- Holds 96 tubes of 0.2 ml and brings them to between 4 and 70 °C. It gets wet with condensate.
- Tubes: cones of 17° included angle, in the standard grid of 12 by 8 at 9 mm.
- Datum: the middle of the top face, z up.
- Above: a drilled cover plate, 114 by 80.
- Below, at z -18: a cold plate, 132 by 98 with R 4 corners. Five M2.5 screws run from the cover plate into it, at (0, 0) and (±45, ±27). Two 4 mm dowels stand 4 out of it at (±36, 0), and locate the wells.
- A plastic lid fits round the upper part through a 114.6 by 80.6 opening. It rests on this part at z -10.5, and is held by M2.5 screws at (0, ±43.3) and (±60.3, 0). Round the upper part lies a gasket of closed-cell sponge, 1.5 thick, which the lid squeezes to 1 against this part's face at z -10.5.
- 600 a year.

Every tube should see the same temperature, so the rack is one solid piece of 6061, which conducts well and mills fast.

Each well is 6 mm at the mouth and 11.4 deep, with the tube's own taper, so the wall touches along the cone. It is drilled in two steps and finished with a ball mill. Between mouths 3 mm of metal remain, and 6.6 under the tips.

The lower 7.5 mm widen into a flange of 132 by 98. It matches the cold plate for heat flow, and carries the lid close above. Water can enter the 0.3 gap round the upper part, but the gasket squeezed between flange and lid keeps it from the joint with the cold plate. The lid's threads are blind.

The five long screws and the dowels sit midway between wells. The dowel holes are 4.05 wide and 5.5 deep, so the dowels never bottom.

CAD program (CadQuery, mm):

```python
"""Rack block. Origin: the middle of its top. Its flange lies close under the shroud, which is the plastic lid, and a gasket between them keeps condensate from the joint below."""

from math import cos, radians, sin, tan
import cadquery as cq

WELL_PITCH, WELL_GRID = 9, (12, 8)          # ANSI/SLAS 4 microplate grid
WELL_D, WELL_TAPER, WELL_TIP_R = 6, 8.5, 1.5   # cone of a 0.2 ml tube
RACK = (114, 80, 18)
RACK_FLANGE_T, RACK_TAP_DEPTH = 7.5, 5.2
RACK_SCREWS = [(0, 0)] + [(i * 5 * WELL_PITCH, j * 3 * WELL_PITCH) for i in (-1, 1) for j in (-1, 1)]
SHROUD_SCREWS = [(0, -43.3), (60.3, 0), (0, 43.3), (-60.3, 0)]
DOWEL_SLIP = 4.05
RACK_DOWELS = [(-36, 0), (36, 0)]
COLD = (132, 98)
COLD_R = 4


def tapped(body, points, d, pitch, depth):
    """Blind thread; its core hole goes three pitches deeper."""
    body = body.pushPoints(points).hole(d, depth)
    return body.pushPoints(points).hole(d - pitch, depth + 3 * pitch)


def well_depth():
    """Depth of the centre of a well's round bottom."""
    return (WELL_D / 2 - WELL_TIP_R / cos(radians(WELL_TAPER))) / tan(radians(WELL_TAPER))


RACK_DOWEL_DEPTH = 5.5

a, deep = radians(WELL_TAPER), well_depth()
mid = (a + radians(90)) / 2
well = (
    cq.Workplane("XZ")
    .moveTo(0, -deep - WELL_TIP_R)
    .lineTo(0, 0)
    .lineTo(WELL_D / 2, 0)
    .lineTo(WELL_TIP_R * cos(a), -deep - WELL_TIP_R * sin(a))
    .threePointArc(
        (WELL_TIP_R * cos(mid), -deep - WELL_TIP_R * sin(mid)),
        (0, -deep - WELL_TIP_R),
    )
    .close()
    .revolve(360, (0, 0, 0), (0, 1, 0))
    .val()
)

flange = (
    cq.Workplane("XY", origin=(0, 0, -RACK[2]))
    .rect(*COLD)
    .extrude(RACK_FLANGE_T)
    .edges("|Z")
    .fillet(COLD_R)
)
part = (
    cq.Workplane("XY")
    .rect(RACK[0], RACK[1])
    .extrude(-RACK[2])
    .edges("|Z")
    .fillet(0.5)
    .union(flange)
)
part = (
    part.copyWorkplane(cq.Workplane("XY"))
    .rarray(WELL_PITCH, WELL_PITCH, *WELL_GRID)
    .cutEach(lambda loc: well.moved(loc))
)
part = part.copyWorkplane(cq.Workplane("XY")).pushPoints(RACK_SCREWS).hole(2.9)
part = tapped(
    part.copyWorkplane(cq.Workplane("XY", origin=(0, 0, RACK_FLANGE_T - RACK[2]))),
    SHROUD_SCREWS, 2.5, 0.45, RACK_TAP_DEPTH,
)
dowel_holes = (
    cq.Workplane("XY", origin=(0, 0, -RACK[2]))
    .pushPoints(RACK_DOWELS)
    .circle(DOWEL_SLIP / 2)
    .extrude(RACK_DOWEL_DEPTH)
)

result = part.cut(dowel_holes)
```
